This is the top joint of a drone's swinging leg; 400 are made a year. From its pivot the leg hangs 22 degrees outward when down, and it rises by 70 degrees. It turns on a 5 mm pin in bushes 7 mm outside, within a housing window 23 mm wide. The strut, an 18 mm tube, ends 14 mm down the leg from the pivot and has a 3.2 mm cross hole 33 mm down. A nut 10 mm wide, with a 5 mm peg on each side, drives the leg along a level line 18 mm above the pivot, from 8.4 mm outboard (leg down) to 18 mm inboard. On hard landings each peg holds back 450 N. The strut must be replaceable in the field.

The pegs move on a straight line while the knuckle turns, so their distance from the pivot varies from 18 to 25.5 mm. Two levers with open 5.1 mm slots allow that. With the leg down, the peg lies 25 degrees outboard of plumb, so the levers stand 47 degrees from the leg's own line. They are 27 mm long, 12.5 mm wide and 10.4 mm apart, which straddles the nut. A landing bends one prong of each lever with about 100 MPa, safe for 6061-T6.

The body is 22 mm wide, to pass the window. The socket is bored 18.1 mm, 30 mm deep, and slit 1 mm wide for 22 mm. An M3 bolt through the slit's middle pinches the strut and passes through its cross hole, so the strut can neither pull out nor turn, and comes off with one bolt. All features mill from a block.

The model, in FreeCAD:

```python
"""Leg knuckle. The leg runs down -z. A slit socket pinches the strut, and two forked levers take the pegs."""

import math

import FreeCAD as App
import Part
from FreeCAD import Vector

M3_CLEAR = 3.2
LEAD_IN = 0.4
SLIP = 0.05  # a side, between the strut and its socket
SPLAY = 22
SCREW_Z = 18
LEVER_DOWN = 25
PEG_SLOT = 5.1
LEG_BUSH = (7, 8, 10, 5.9)
SOCKET_W, SOCKET_CORNER, SOCKET_SLIT = 22, 7.5, 1
KNUCKLE_L, STRUT_TOP, KNUCKLE_BOLT = 44, 14, 33  # down the leg from the pivot
LEVER_L, LEVER_W, LEVER_GAP, LEVER_ROOT = 27, 12.5, 10.4, 11.5
STRUT_D = 18
SOCKET_D = STRUT_D + 2 * SLIP  # the pinch bolt closes the play
KNUCKLE_SLIT = 2 * (KNUCKLE_L - KNUCKLE_BOLT)


def bore(body, at, way, d, depth, lead=0.0):
    """A flat-bottomed hole from a face, with a lead-in chamfer."""
    body = body.cut(Part.makeCylinder(d / 2, depth, Vector(*at), Vector(*way)))
    if lead:
        body = body.cut(Part.makeCone(d / 2 + lead, d / 2, lead, Vector(*at), Vector(*way)))
    return body


def line(start, end):
    return Part.LineSegment(start, end).toShape()


def arc(start, end, centre):
    """The shorter arc between two points."""
    middle = ((start + end) * 0.5 - centre).normalize() * (start - centre).Length
    return Part.Arc(start, centre + middle, end).toShape()


lever = App.Placement(Vector(0, 0, 0), App.Rotation(Vector(0, 1, 0), SPLAY + LEVER_DOWN))
half = SOCKET_W / 2


def on_lever(across, along):
    """A point of the outline, measured from the pivot along the lever."""
    return lever.multVec(Vector(across, -half, along))


# Outline: round head, square shoulders and the slotted lever
pivot = Vector(0, -half, 0)
side_x = LEVER_W / 2
corner = 3
root = 3.2
root_x = side_x + root
root_z = math.sqrt((half + root) ** 2 - root_x ** 2)
touch = half / (half + root)
slot_x = PEG_SLOT / 2
slot_end = SCREW_Z - PEG_SLOT / 2 - 0.5

low_left = Vector(-half, -half, -STRUT_TOP)
low_right = Vector(half, -half, -STRUT_TOP)
right = Vector(half, -half, 0)
left = Vector(-half, -half, 0)
head_right = on_lever(root_x * touch, root_z * touch)
head_left = on_lever(-root_x * touch, root_z * touch)

outline = Part.Wire([
    line(low_left, low_right),
    line(low_right, right),
    arc(right, head_right, pivot),
    arc(head_right, on_lever(side_x, root_z), on_lever(root_x, root_z)),
    line(on_lever(side_x, root_z), on_lever(side_x, LEVER_L - corner)),
    arc(on_lever(side_x, LEVER_L - corner), on_lever(side_x - corner, LEVER_L),
        on_lever(side_x - corner, LEVER_L - corner)),
    line(on_lever(side_x - corner, LEVER_L), on_lever(slot_x, LEVER_L)),
    line(on_lever(slot_x, LEVER_L), on_lever(slot_x, slot_end + slot_x)),
    Part.Arc(on_lever(slot_x, slot_end + slot_x), on_lever(0, slot_end),
             on_lever(-slot_x, slot_end + slot_x)).toShape(),
    line(on_lever(-slot_x, slot_end + slot_x), on_lever(-slot_x, LEVER_L)),
    line(on_lever(-slot_x, LEVER_L), on_lever(corner - side_x, LEVER_L)),
    arc(on_lever(corner - side_x, LEVER_L), on_lever(-side_x, LEVER_L - corner),
        on_lever(corner - side_x, LEVER_L - corner)),
    line(on_lever(-side_x, LEVER_L - corner), on_lever(-side_x, root_z)),
    arc(on_lever(-side_x, root_z), head_left, on_lever(-root_x, root_z)),
    arc(head_left, left, pivot),
    line(left, low_left),
])
knuckle = Part.Face(outline).extrude(Vector(0, SOCKET_W, 0))

socket = Part.makeBox(SOCKET_W, SOCKET_W, KNUCKLE_L - STRUT_TOP, Vector(-half, -half, -KNUCKLE_L))
upright = [e for e in socket.Edges if e.BoundBox.ZLength > 1 and e.BoundBox.XLength < 1 and e.BoundBox.YLength < 1]
socket = socket.makeFillet(SOCKET_CORNER, upright)
knuckle = knuckle.fuse(socket).removeSplitter()

gap = Part.makeBox(2 * LEVER_L, LEVER_GAP, LEVER_L, Vector(-LEVER_L, -LEVER_GAP / 2, LEVER_ROOT))
knuckle = knuckle.cut(gap.transformed(lever.toMatrix()))
knuckle = bore(knuckle, (0, 0, -KNUCKLE_L), (0, 0, 1), SOCKET_D, KNUCKLE_L - STRUT_TOP, LEAD_IN)
knuckle = knuckle.cut(Part.makeBox(2 * SOCKET_W, SOCKET_SLIT, KNUCKLE_SLIT,
                                   Vector(-SOCKET_W, -SOCKET_SLIT / 2, -KNUCKLE_L)))
for side in (-1, 1):
    knuckle = bore(knuckle, (0, side * SOCKET_W / 2, 0), (0, -side, 0), LEG_BUSH[0], SOCKET_W / 2, LEAD_IN)
knuckle = bore(knuckle, (0, -SOCKET_W / 2, -KNUCKLE_BOLT), (0, 1, 0), M3_CLEAR, SOCKET_W)

result = knuckle.removeSplitter()
Part.show(result)
```
